A sprung lid closes the mouth of our outdoor cable connector, and this part must make that joint IP44.

Work from the connector's axis. The housing's rim is a lip between radii 30.35 and 31.2 mm. At the bottom it detours round a keyway: there it is 0.8 mm wide, 10.6 mm across its outside, and reaches 37.1 mm from the axis.

The lid's flat seat lies 1.4 mm in front of the rim when the lid is square to it. The seat's recess has a radius of 31.6 mm and extends to 38.7 mm at the keyway. Inside it stands a locating ring of 52 mm outside diameter. A catch 6 mm wide projects from the seat between 32 and 35 mm from the axis, into the keyway.

The lid's spring gives only about 130 N mm when shut, and the hinge is 42.6 mm from the axis. The lid must last 50,000 openings. We build 100,000 connectors a year.

Very little force is available: 130 / 42.6 = 3.1 N. Spread over a lip about 200 mm long and 0.85 mm wide, that is 3.1 / 170 = 0.018 N/mm², or 18 kPa. Solid rubber would hardly yield, so this is closed-cell EPDM sponge, which gives by about a quarter at that pressure, keeps water out of its cells and stands weather.

A flat outline in sheet sponge needs no mould. A steel-rule die cuts it in one stroke, and an adhesive back holds it in the lid.

The sheet is 2 mm thick, so the 1.4 mm gap would squeeze it by 30%. The spring achieves slightly less, about 20% at the keyway, which is farthest from the hinge; IP44 is still to be tested.

The 52.2 mm hole drops over the locating ring. A 6.4 mm notch clears the catch by 0.2 mm a side, and a 3.1 mm web runs round it, overlapping the keyway's lip by at least 1 mm on both sides.

The model, in build123d:

```python
"""Gasket. Self-adhesive sponge that follows the rim round the keyway, clear of the catch and the plug's lug."""

from build123d import *

SHROUD_R = 31.2
GASKET_T = 2
GASKET_R = 26
GASKET_WEB = 3.1
CATCH_Y = 32
CATCH_W = 6
CATCH_T = 3

notch, reach = CATCH_W + 0.4, CATCH_Y + CATCH_T + 0.2
with BuildPart() as gasket:
    with BuildSketch():
        for r, web, mode in ((SHROUD_R, GASKET_WEB, Mode.ADD), (GASKET_R, 0, Mode.SUBTRACT)):
            Circle(r + 0.1, mode=mode)
            RectangleRounded(notch + 2 * web, reach + web, 2.4 + web, align=(Align.CENTER, Align.MAX), mode=mode)
    extrude(amount=GASKET_T)

result = gasket.part
```
